Design the thumb-operated slide that keeps a plate rack's door shut. It rides in the door's arm and hooks onto a fixed 3 mm steel pin, the datum here.
- Pocket in the arm: 4.4 mm high, from 9.9 mm forward to 13.1 mm behind, with 1.6 mm corner radii. Its floor is 4.7 mm inboard, and it opens at the arm's outer face, 9.5 mm outboard. That face is 40 mm high.
- A 3 mm keeper pin crosses the pocket 2 mm forward, 5 mm outboard.
- A spring, 3.6 mm in diameter and 11 mm long as fitted, stands behind the keeper and pushes the slide rearward: 2 N at rest, 4 N when slid.
- The thumb slides it 4 mm forward to release. The door then moves outward, by 2.9 mm at the pin.
- A knock on the latched door loads the hook with 32 N.
- 15 mm free outside the arm; gloves, ethanol; 800 a year.

Slide, hook, spring seat and button can be one piece in acetal, which slides dry on aluminium and stands ethanol. At 800 a year a simple mould pays. It parts through the middle of the 4 mm slide, so all openings lie in the pull and no side action is needed.

The hook lies inboard of the fixed pin, 2.9 mm thick, and reaches 2 mm past the pin's centre. Slid 4 mm forward, its tip clears the pin by 0.5 mm, and a 4.2 mm gap lets the pin out. In the latched state, 32 N acts 2 mm from the hook's root: 64 N·mm on 5.6 mm³ gives 11 MPa.

A 3.9 mm wide window holds the keeper pin and the spring in line. The pin is both the spring's seat and the rest stop, so nothing can fall out.

The slide has 0.2 mm of play above and below. Its button is a 19 mm disc, 3.2 mm thick, large enough for a gloved thumb and 0.2 mm off the arm's face.

The part in OpenSCAD (millimetres):

```openscad
// Latch, at rest. x points outboard, y rearward; z = 0 is the pocket's mid-height.
// The brief's datum, the fixed pin, stands at CATCH, not at the origin.

$fn = 96;

BRACKET_X = 87;
CATCH = [77.5, 11.5];
KEEPER = [82.5, 9.5];
PIN_D = 3;
LATCH_T = 4;
LATCH_X = 73;
LATCH_NOSE = 6.5;
LATCH_L = 17;
SPRING_D = 3.6;
SPRING_L = 11;
SLIDER_Y = 11;
SLIDER_D = 19;

x = CATCH[0];
y = CATCH[1];
r = PIN_D / 2;
tail = LATCH_NOSE + LATCH_L;
face = BRACKET_X + 0.2;

// room for the catch pin; the hook is left standing inboard of it
module hook_notch() {
    open_x = LATCH_X - 2;  // runs out past the edge of the plate
    offset(r = -0.5) offset(delta = 0.5)
        offset(r = 1) offset(delta = -1)
            polygon([
                [open_x, y + 2], [x - r - 0.1, y + 2],
                [x - r - 0.1, y - 2], [x + r + 0.3, y - 2],
                [x + r + 0.3, y + 6.2], [open_x, y + 6.2]
            ]);
}

module plate() {
    linear_extrude(LATCH_T, center = true)
        difference() {
            polygon([
                [LATCH_X, LATCH_NOSE], [face + 1, LATCH_NOSE],
                [face + 1, SLIDER_Y + 5], [face - 0.7, SLIDER_Y + 5],
                [face - 0.7, tail], [LATCH_X, tail]
            ]);
            hook_notch();
            // window for the keeper pin and the spring
            translate([KEEPER[0] - (SPRING_D + 0.3) / 2, KEEPER[1] - r])
                square([SPRING_D + 0.3, PIN_D + SPRING_L]);
        }
}

// the finger button
module button() {
    rim_r = 1;
    R = SLIDER_D / 2;
    slope = (3.2 - 2.4) / R;  // fall of the domed front towards the rim
    rim_x = face + 3.2 - slope * (R - rim_r) - rim_r * sqrt(1 + slope * slope);
    translate([0, SLIDER_Y, 0])
        rotate([0, 90, 0])
            rotate_extrude()
                hull() {
                    polygon([[0, face], [R, face + 0.2], [0, face + 3.2]]);
                    translate([R - rim_r, rim_x]) circle(rim_r);
                }
}

union() {
    plate();
    button();
}
```
